Please design the worm for a small gearmotor: 9,000 rpm, both directions, greased, 120,000 a year.

Measure along its axis from the end that faces the motor (0), in mm. The motor's front face is at -2.5 and its boss ends at -0.5. Its round steel shaft, ⌀2.3, reaches to 9.5 and must drive the worm without play.

The mating wheel is acetal: 32 teeth, module 0.8, 20° pressure angle, face 6, cut for a right-hand worm. Its axis crosses at right angles at 15, at a centre distance of 16. One motor turn must advance it by one tooth.

The far end runs in a 683 ball bearing (3 x 7 x 3) whose near face is at 24.5. A fixed fork with a 5 mm slot stands astride the worm from 22.5 to 24.5. The wheel pushes the worm lengthwise with up to 16 N either way, and the motor's bearings shouldn't carry that.

The centre distance leaves a pitch diameter of 2 × 16 - 25.6 = 6.4 mm. One start at module 0.8 gives a lead of 2.51 mm and a lead angle of 7.1°. The thread is 8 mm across and runs from 10 to 20, centred on the wheel.

Brass runs well on acetal and turns fast. Bore, thread and journal are cut in one chucking, so they share an axis; at 9,000 rpm any runout would be heard. The journal is then ground.

The bore is 2.28 mm for a press fit on the 2.3 shaft, and its floor at 9.5 stops the shaft, which sets the position without a gauge. It ends just before the thread starts. The hub round it is 4.1 mm, leaving a 0.9 mm wall.

A neck of 4.1 mm passes through the fork's 5 mm slot. Its shoulder at 24.5 meets the bearing, and the 3.005 mm journal is pressed into the inner ring, so the bearing takes thrust both ways.

The part in build123d (millimetres):

```python
"""Worm."""

import math
from build123d import *

DC_MOTOR_SHAFT = 2.3  # shaft diameter, round
DC_MOTOR_SHAFT_L = 12  # shaft's end from the front
MODULE = 0.8
WORM_PD = 6.4
PRESSURE_ANGLE = 20
LEAD = math.pi * MODULE
WORM_HUB = 10
WORM_L = 10
WORM_NECK = 4.5
WORM_START = 2.5
WORM_D = WORM_PD + 2 * MODULE
WORM_ROOT = WORM_PD - 2.5 * MODULE
WORM_GROOVE, WORM_STEM = 0.55, WORM_ROOT - 0.3  # width at the root; diameter of hub and neck
WORM_SHOULDER = WORM_HUB + WORM_L + WORM_NECK
WORM_BORE, WORM_GRIP = DC_MOTOR_SHAFT - 0.02, DC_MOTOR_SHAFT_L - WORM_START  # the motor's shaft stops on the bore's floor
TIP_BORE = 3
TIP_W = 3
TIP_JOURNAL = TIP_BORE + 0.005


def profile(*points, plane=Plane.XZ):
    """A section through (radius, height) points; a third number rounds that corner."""
    with BuildSketch() as section:
        Polygon(*[p[:2] for p in points], align=None)
        for x, y, *radius in points:
            if any(radius):
                fillet(section.vertices().sort_by_distance((x, y, 0))[0], radius[0])
    return plane * section.sketch


def turned(*points):
    return Solid.revolve(profile(*points).face(), 360, Axis.Z)


r, root, flank = WORM_D / 2, WORM_ROOT / 2, math.tan(math.radians(PRESSURE_ANGLE))
stem, journal, end, tip = WORM_STEM / 2, TIP_JOURNAL / 2, WORM_HUB + WORM_L, WORM_SHOULDER + TIP_W
wide = WORM_GROOVE / 2 + (r + 0.1 - root) * flank
groove = profile((root, -WORM_GROOVE / 2), (r + 0.1, -wide), (r + 0.1, wide), (root, WORM_GROOVE / 2))
turn = Solid.sweep(groove.face(), Wire([Edge.make_helix(LEAD, LEAD, root)]), is_frenet=True)
with BuildPart() as worm:
    add(turned((0, 0), (stem, 0), (stem, WORM_HUB), (r - 0.8, WORM_HUB), (r, WORM_HUB + 0.8), (r, end), (stem, end), (stem, WORM_SHOULDER),
               (journal, WORM_SHOULDER), (journal, tip - 0.3), (journal - 0.3, tip), (0, tip)))
    for k in range(int(WORM_HUB / LEAD), int(end / LEAD) + 2):
        add(Pos(0, 0, k * LEAD) * turn, mode=Mode.SUBTRACT)
    add(turned((0, 0), (WORM_BORE / 2 + 0.3, 0), (WORM_BORE / 2, 0.3), (WORM_BORE / 2, WORM_GRIP), (0, WORM_GRIP)), mode=Mode.SUBTRACT)

result = worm.part
```
